A machine cabinet has a bay with mains wiring and a belt drive beside a bay that the operator opens. This part separates them.

Datum: top of the cabinet floor z = 0, wall plane x = 0, middle of the depth y = 0.
- The wall must stand at x = 0, in line with the door post. The mains bay is on the +x side.
- Below: the floor, with M5 screws at x = −15, y = ±190.
- Above: the underside of a 40 mm wide rail at z = 462.5, its slot at x = +123, with M5 screws at y = ±190.
- Front and rear frame rails leave 520 mm of depth. Between them, the door post stands flush with the front rails; its magnet catch has screw heads at x = 0, z = 210.5 ± 12, which reach back to y = −254.25. At the rear, the control plate closes the mains bay: its edge is at x = +3 and its front face at y = +255.
- Two snap bushes for tubes and cables, in 28 mm holes at y = −82 and +80, z = 436.5.
- Let out the air of an 80 mm fan: at least 4,000 mm² open, with no gap wider than 6 mm.
- Earthed through one of the upper screws.
- 150 a year.

The rail that can hold the top lies 123 mm to one side of the wall, and the floor screws lie 15 mm to the other. One sheet bent to a Z reaches both: a short foot, the wall, and a long upper flange that also roofs part of the mains bay. Two bends replace separate brackets.

I take 1.5 mm galvanised steel, laser-cut and bent with a 1.5 mm inside radius. It carries only itself, and it needs no paint, so the earth screw meets bare metal.

The sheet is 510 mm deep, which leaves 5 mm to the frame rails at front and rear for putting it in. An easier 8 mm would leave a slit along the door post and the front rail 2 mm wider than the brief allows. At this depth the catch's screw heads would overlap the front edge by 0.75 mm, so it has a notch 3 mm deep and 40 mm high at z = 210.5, which clears them by 2.25 mm. The catch's own plate, 3 mm thick and 44 mm high, lies across the notch and keeps the gap there to 5 mm. At the rear, the wall ends level with the control plate's front face, 2.25 mm beside its edge. Air leaves through 16 slots of 60 × 5 mm, together about 4,700 mm². They sit to the rear and below the cable holes, so that tubes don't cover them. All holes are cut in the flat.

The model, in build123d:

```python
"""Partition. It shuts mains and spindle belt off from the bay behind the door; the fan's air leaves by its slots.

The brief's datum lies at x = -23, y = 0, z = 161.5 here; the axes point the same way.
"""

from build123d import *

RIGHT, BACK, UP = Vector(1, 0, 0), Vector(0, 1, 0), Vector(0, 0, 1)
DOWN = -UP
CUT = Mode.SUBTRACT


def pm(half, middle=0):
    """The two values that lie half to either side of middle."""
    return (middle - half, middle + half)


def spots(x, y, z):
    """A rectangular pattern: every combination of the coordinates given."""
    xs, ys, zs = (v if isinstance(v, (tuple, list)) else (v,) for v in (x, y, z))
    return [Vector(a, b, c) for a in xs for b in ys for c in zs]


CLEARANCE = {3: 3.4, 4: 4.5, 5: 5.5, 6: 6.6, 8: 9, 10: 11}
COUNTERBORE = {3: 6.5, 4: 8, 5: 9.5, 6: 11, 8: 14}
CELL = 40
DEPTH = 600
TABLE_Z, TABLE_T, BASE_Z = 670, 6, 120
FRAME_Z = TABLE_Z - TABLE_T
SHORT_L = DEPTH - 2 * CELL
BAY_Z = (BASE_Z + CELL, FRAME_Z - 2 * CELL)
MID_X = -23
CROSS_X = (-268, 100)
PANEL_T = 1.5
GROMMETS = [Vector(435, 60, 0), Vector(-105, 218, 0), Vector(-226, 380, 0), Vector(392, 300, 0)]
GROMMET_D = 28
PARTITION_PATH = [(MID_X - 26, BAY_Z[0] + 1.5 * PANEL_T), (MID_X, BAY_Z[0] + 1.5 * PANEL_T),
                  (MID_X, FRAME_Z - CELL - PANEL_T / 2), (CROSS_X[1] + 12, FRAME_Z - CELL - PANEL_T / 2)]
PARTITION_FOOT = spots(MID_X - 15, pm(190), BAY_Z[0] + 2 * PANEL_T)
PARTITION_TOP = spots(CROSS_X[1], pm(190), FRAME_Z - CELL - PANEL_T)
BUSH_Z = 598
PARTITION_GAP = 5  # to the frame rails at front and rear
CATCH_NOTCH = (3, 40)  # depth and height, for the screw heads of the door's catch
PARTITION_BUSHES = [Vector(MID_X - PANEL_T / 2, p.Y - DEPTH / 2, BUSH_Z) for p in GROMMETS[1:3]]


def frame(origin, z_dir=UP, x_dir=None):
    """The place whose z axis points along z_dir."""
    return Location(Plane(origin=Vector(origin), x_dir=x_dir, z_dir=z_dir))


def outline(points, plane=Plane.XY):
    """A face through corners (u, v), or (u, v, radius) for a rounded one."""
    with BuildSketch() as sketch:
        turn = sum(a[0] * b[1] - b[0] * a[1] for a, b in zip(points, [*points[1:], points[0]]))
        Polygon(*[p[:2] for p in (points if turn > 0 else points[::-1])], align=None)
        for u, v, radius in (p for p in points if len(p) == 3):
            fillet(sketch.vertices().sort_by_distance((u, v, 0))[0], radius)
    return plane * sketch.sketch.face()


def prism(points, axis, span, mode=Mode.ADD):
    """An outline extruded over span along "x" (corners in y, z), "y" (in x, z) or "z" (in x, y)."""
    plane, way = {"x": (Plane.YZ, RIGHT), "y": (Plane.XZ, BACK), "z": (Plane.XY, UP)}[axis]
    extrude(Pos(way * span[0]) * outline(points, plane), span[1] - span[0], dir=way, mode=mode)


def band(path, thickness, radius=0):
    """The corners of a strip along path, bent with that inside radius."""
    points = [Vector(*p) for p in path]
    ways = [(b - a).normalized() for a, b in zip(points, points[1:])]
    sides = {1: [], -1: []}
    for point, before, after in zip(points, [ways[0], *ways], [*ways, ways[-1]]):
        mitre, turn = UP.cross(before + after) / (1 + before.dot(after)), before.cross(after).Z
        for side, corners in sides.items():
            corner = point + mitre * side * thickness / 2
            rounding = [radius + thickness * (turn * side < 0)] if radius and abs(turn) > 1e-6 else []
            corners.append((corner.X, corner.Y, *rounding))
    return sides[1] + sides[-1][::-1]


def rods(d, points, way, length, mode=Mode.ADD):
    with Locations(*[frame(p, way) for p in points]):
        Cylinder(d / 2, length, align=(Align.CENTER, Align.CENTER, Align.MIN), mode=mode)


def holes(kind, d, points, way, depth, through=True, pitch=0, counterbore=None, countersink=0):
    """Drilled, reamed, bored or tapped holes. Under a blind thread the tap drill runs three pitches on."""
    rods(d, points, way, depth, CUT)
    if kind == "tap" and not through:
        rods(round(d - pitch + 0.01, 1), points, way, depth + 3 * pitch, CUT)
    if counterbore:
        rods(counterbore[0], points, way, counterbore[1], CUT)
    if countersink:
        with Locations(*[frame(p, way) for p in points]):
            Cone(countersink / 2, 0, countersink / 2, align=(Align.CENTER, Align.CENTER, Align.MIN), mode=CUT)


def clear(size, points, way, depth, sunk=0, cone=False):
    """Clearance holes for screws, counterbored by sunk or countersunk for ISO 10642."""
    holes("drill", CLEARANCE[size], points, way, depth, counterbore=sunk and (COUNTERBORE[size], sunk), countersink=cone * 2.24 * size)


with BuildPart() as sheet:
    edge = SHORT_L / 2 - PARTITION_GAP
    prism(band(PARTITION_PATH, PANEL_T, PANEL_T), "y", pm(edge))
    low, high = pm(CATCH_NOTCH[1] / 2, sum(BAY_Z) / 2)
    prism([(-edge - 1, low), (CATCH_NOTCH[0] - edge, low), (CATCH_NOTCH[0] - edge, high), (-edge - 1, high)], "x", pm(PANEL_T, MID_X), CUT)
    rods(GROMMET_D, PARTITION_BUSHES, RIGHT, PANEL_T, CUT)
    with BuildSketch(Plane.YZ.offset(MID_X)), Locations((150, 500)), GridLocations(70, 12, 2, 8):
        SlotOverall(60, 5)
    extrude(amount=PANEL_T, both=True, mode=CUT)
    clear(5, PARTITION_FOOT, DOWN, PANEL_T)
    clear(5, PARTITION_TOP, UP, PANEL_T)

result = sheet.part
```
